An oven door is drawn shut by a cam on the handle's spindle. You are designing the fixed part on the cabinet that the cam hooks behind. Distances are outward from the cabinet's front face.

The cam is 8 mm thick and turns in the space between 17 and 25 mm, pulling outward on your part. A ramp on its outer face, rising 7 mm over 19 mm, leads it under your part. Its tip sweeps a radius of 28 mm about the spindle, whose axis is 34 mm above yours. From 26.5 mm outward, a boss of 20 mm radius surrounds the spindle. The door's bridge is at 53 mm.

Your part screws into an M8 pad that lies from 1.5 to 9.5 mm behind the face; there is free room behind the pad. The fitter sets the closing force by adjusting it from the front, with the door open, then locks it.

Normal load is 120 N. A forced handle can put 1.5 kN under one edge. 600 a year.

A mushroom does this job: an M10 shank with a round head that offers the cam the same edge at any angle, so the part can be screwed in or out freely.

The head is 25 mm across, with its underside 25 mm from the cabinet. It reaches to 21.5 mm from the spindle's axis, 1.5 clear of the boss, and the cam's tip goes 6.5 mm under it. The shank stays 1 mm outside the cam's sweep. Chamfers of 1.5 mm on both rims ease the cam in.

The forced handle sets the material and the thread. 1.5 kN at the flat's edge, 11 mm off the axis, bends the thread's core with 16.5 N m. The cam's sideways push comes on top. On the ramp, with friction of 0.15, it is about 820 N, 20 mm out from the lock nut: up to 16.4 N m more. With the direct pull that makes about 650 MPa in an M10 core. 304 would bend; 17-4PH in condition H1150 yields at about 725. An M8 core would see about 1300 MPa and bend in this steel too. So the pad's designer is asked for an M10 thread in place of the M8, and the designer of the cabinet's front for an 11 mm hole. A forced handle is still to be tested.

The shank runs 13 mm behind the face, right through the pad. A 1.6 mm slot takes a screwdriver, and 12 mm of thread in front takes a thin M10 lock nut, 5 mm high. All is turned from bar; the slot is sawn.

The model, in OpenSCAD:

```openscad
// Keeper. Origin on the cabinet's front; it screws in or out on M10 to set the closing force

$fn = 96;

KEEPER_HEAD = 25;
KEEPER_THREAD = [-13, 12];
KEEPER_SLOT = [1.6, 2];
CAM_Y = -25;
CAM_T = 8;
eps = 0.01;

tip = KEEPER_THREAD[0];
head = -CAM_Y;
top = CAM_T - CAM_Y;

// Revolves a closed profile of [diameter, z] about Z.
module turned(profile) {
    rotate_extrude()
        polygon([for (p = profile) [p[0] / 2, p[1]]]);
}

module keeper() {
    difference() {
        turned([
            [0, tip],
            [8, tip],
            [10, tip + 1],
            [10, head],
            [KEEPER_HEAD - 3, head],
            [KEEPER_HEAD, head + 1.5],
            [KEEPER_HEAD, top - 1.5],
            [KEEPER_HEAD - 3, top],
            [0, top]
        ]);
        translate([-(KEEPER_HEAD + 2) / 2, -KEEPER_SLOT[0] / 2, top - KEEPER_SLOT[1]])
            cube([KEEPER_HEAD + 2, KEEPER_SLOT[0], KEEPER_SLOT[1] + eps]);
    }
}

keeper();
```
